The upper end of a leaning advertising screen must be held to the right-hand post of a shop robot. Datum: the midpoint between two M5 threads in the post's flat inner face.

- The threads lie 15 mm before and behind the datum. Two 4 mm dowels stand 10 mm below them.
- The screen offers one M5 thread in its flat back, 83 mm ahead, 33.5 mm inboard and level with the datum. The back leans 12 degrees, its top toward the post.
- The distance between the robot's two posts varies by up to 1.5 mm either way.
- Each door sill shakes the screen. This corner takes an estimated 75 N fore and aft, some 200,000 times.
- Goods stand on a shelf below, so keep clear of everything more than 60 mm inboard of the post.
- One per robot, 100 a year.

Two faces at odd angles have to be joined, and a folded plate does it in one piece: 3 mm mild steel, laser-cut, tumbled and powder-coated. A level web lies 20 mm above the screws. One edge folds down flat against the post, 70 mm wide, with two screw holes and two 4.2 mm holes that slip over the dowels. The front edge folds down by 78 degrees and so lies on the leaning back.

The front flange is 39.5 mm wide. With 75 N at 18.5 mm below the web's middle it bends to 23 MPa, low enough for the many sills. The web runs into the post's bend with a 4 mm round, because a sharp corner there is where a crack would start.

The screen's hole is a slot, 1.5 mm longer each way across the robot, which takes up the posts' spacing. The web reaches 50.5 mm inboard and tapers toward the rear, leaving the goods their room.

CAD program (build123d, mm):

```python
"""Right screen ear.

x runs to the rear, y from the robot's middle toward the right post, and z up from the web's top.
The datum between the post's two threads lies at (35, 195.5, -20).
"""

import functools
import math
from build123d import *

sin, cos, tan = (lambda angle, f=f: f(math.radians(angle)) for f in (math.sin, math.cos, math.tan))
X, Y, Z = Vector(1, 0, 0), Vector(0, 1, 0), Vector(0, 0, 1)
SIDES = (-1, 1)  # left, right; also front, rear
DOWNWARD = (Align.CENTER, Align.CENTER, Align.MAX)


def facing(at, way, across=None):
    """The place at a point whose z points that way."""
    return Plane(origin=at, x_dir=across, z_dir=way).location


CLEAR = {3: 3.4, 4: 4.5, 5: 5.5, 6: 6.6, 8: 9, 10: 10.5}
PLATE = 3
HEAVY = 6
DOWEL_SLIP = 4.2
SLOT_PLAY = 1.5  # each way, in the slotted holes that take up the span between the uprights
PLATE_BEND, HEAVY_BEND = 4, 8  # inside radii in 3 and 6 mm sheet; thinner sheet is bent at its thickness
UP_IN = 195.5
CORE_X = 35
CORE_SCREW = 15
SHELF_Z = (262, 535, 808)
BRACKET_W = 70
BRACKET_H = 36
BRACKET_DROP = 20
DOWEL_DROP = 30
TIE_Z, TIE_IN, TIE_FILLET = 908, 145, 4  # top and inner edge of the screen's ears, and the round in which each runs into its bend
SCREEN_LEAN = 12
SCREEN_T = 30
SCREEN = Plane(origin=(-210, 0, SHELF_Z[0] + SCREEN_T * sin(SCREEN_LEAN)), x_dir=(0, 1, 0), z_dir=(cos(SCREEN_LEAN), 0, -sin(SCREEN_LEAN)))  # x across, y up, z into it
TIE_SCREWS = [(s * 162, 640) for s in SIDES]


def back_x(z):
    """Where the back of the screen is at that height."""
    return SCREEN.origin.X + SCREEN_T / cos(SCREEN_LEAN) + (z - SCREEN.origin.Z) * tan(SCREEN_LEAN)


def bore(d, depth):
    """A hole from each current location, down its z."""
    Cylinder(d / 2, depth, align=DOWNWARD, mode=Mode.SUBTRACT)


def fold(at, out, toward, t, leg, angle=90):
    """Section of a bend and its straight leg. It starts at a point of the sheet's inner face, heading out, and turns toward that side."""
    r = {PLATE: PLATE_BEND, HEAVY: HEAVY_BEND}.get(t, t)
    arc = lambda radius, a: Vector(radius * sin(a), r - radius * cos(a))
    run = Vector(cos(angle), sin(angle)) * leg
    with BuildSketch(Plane(origin=at, x_dir=out, z_dir=Vector(out).cross(Vector(toward)))) as section:
        with BuildLine():
            for radius in (r, r + t):
                ThreePointArc(arc(radius, 0), arc(radius, angle / 2), arc(radius, angle))
            Line(arc(r, 0), arc(r + t, 0))
            if leg:
                Polyline(arc(r, angle), arc(r, angle) + run, arc(r + t, angle) + run, arc(r + t, angle))
            else:
                Line(arc(r, angle), arc(r + t, angle))
        make_face()
    return section.sketch


EAR_ROOT = UP_IN - PLATE - PLATE_BEND


def ear_holes(x, drop, side=1):
    return [facing((x + s * CORE_SCREW, side * UP_IN, -drop), Y * side) for s in SIDES]


def ear(x):
    """Turns a 3 mm plate, its top at z = 0, down against the right upright, with holes for two screws and two dowels."""
    with Locations((x, EAR_ROOT - 5, 0)):
        Box(BRACKET_W, 10, PLATE, align=DOWNWARD)
    extrude(fold((x, EAR_ROOT, -PLATE), Y, -Z, PLATE, BRACKET_H - PLATE - PLATE_BEND), amount=BRACKET_W / 2, both=True)
    for drop, d in ((BRACKET_DROP, CLEAR[5]), (DOWEL_DROP, DOWEL_SLIP)):
        with Locations(ear_holes(x, drop)):
            bore(d, PLATE)


def on_back(points, z):
    """Places on the screen's back, their z toward the shelves, seen from a plate at that height."""
    return [Location((0, 0, -z)) * SCREEN.location * Location((x, y, SCREEN_T)) for x, y in points]


def lean_root(z):
    """Where a bend must start whose axis is at that height, so that its leg lies on the screen's back."""
    return back_x(z) + (PLATE + PLATE_BEND) / cos(SCREEN_LEAN)


@functools.cache
def make_right_screen_ear():
    """Holds the screen's upper end to an upright; its slot takes up the span."""
    root, outer, rear = lean_root(TIE_Z - PLATE - PLATE_BEND), EAR_ROOT - TIE_FILLET, CORE_X + BRACKET_W / 2
    front = rear - BRACKET_W - TIE_FILLET
    with BuildPart() as plate:
        with BuildSketch():
            Polygon((root, TIE_IN), (root + 24, TIE_IN), (rear, outer - 10), (rear, EAR_ROOT), (front, EAR_ROOT), (front, outer), (root, outer), align=None)
            with Locations((front, EAR_ROOT)):
                Circle(TIE_FILLET, mode=Mode.SUBTRACT)
        extrude(amount=-PLATE)
        extrude(fold((root, TIE_IN, -PLATE), -X, -Z, PLATE, 26, 90 - SCREEN_LEAN), amount=outer - TIE_IN, dir=Y)
        ear(CORE_X)
        with BuildSketch(Plane(on_back(TIE_SCREWS, TIE_Z)[1])):
            SlotCenterToCenter(2 * SLOT_PLAY, CLEAR[5])
        extrude(amount=PLATE + 1, both=True, mode=Mode.SUBTRACT)
    return plate.part


result = make_right_screen_ear()
```
